- Two motor leads pass from a robot turret's cable room through a window in its front wall; this part closes the window round them.
- Window: as cast, 46 mm wide and 38 mm high, corner radius 6 mm, in a wall 10 mm thick.
- Leads, measured from the window's centre: 12 mm thick at 7 mm to one side and 7 mm down; 7 mm thick at 9 mm to the other side and 8 mm up.
- Both leads already carry plugs that are larger than they are.
- The leads don't slide here, but they shake with the arm.
- Dust and splash, IP54.
- Yearly need: 400.

A cast window is never quite true to size, so the seal has to be soft and oversize. EPDM sheet, 5 mm thick, cut on a steel-rule die, does this cheaply and sits well inside the 10 mm wall.

The outline is 1.5 mm larger than the window on every side, 49 × 41 mm, so it holds by its own squeeze and takes up the casting's scatter. The holes are 11.2 and 6.2 mm, 0.8 mm under the leads, so they grip without cutting in. About 13 mm of rubber stays between them.

The plugs wouldn't pass such holes. The fitter therefore slits the seal from each hole to the edge and lays it round the leads. Pressed into the window, the slits close.

CAD program (CadQuery, mm):

```python
"""Deck seal. It lies flat on z = 0 with y as its height; the window's centre is at x = -127, y = 277."""

import cadquery as cq

FLOOR_Z = 250
DECK_WINDOW, DECK_LEADS = (-150, -104, FLOOR_Z + 8, FLOOR_Z + 46, 6), [(-120, 270), (-136, 285)]       # for the leads of motor 2
LEADS = (12, 7)
THICK = 5
MARGIN = 1.5        # the seal's overlap around the window

x0, x1, y0, y1, r = DECK_WINDOW

result = (
    cq.Workplane("XY", origin=((x0 + x1) / 2, (y0 + y1) / 2, 0))
    .rect(x1 - x0 + 2 * MARGIN, y1 - y0 + 2 * MARGIN)
    .extrude(THICK)
    .edges("|Z")
    .fillet(r + MARGIN)
)

for d, at in zip(LEADS, DECK_LEADS):
    window = cq.Workplane("XY", origin=(0, 0, -1)).center(*at).circle((d - 0.8) / 2).extrude(THICK + 2)
    result = result.cut(window)
```
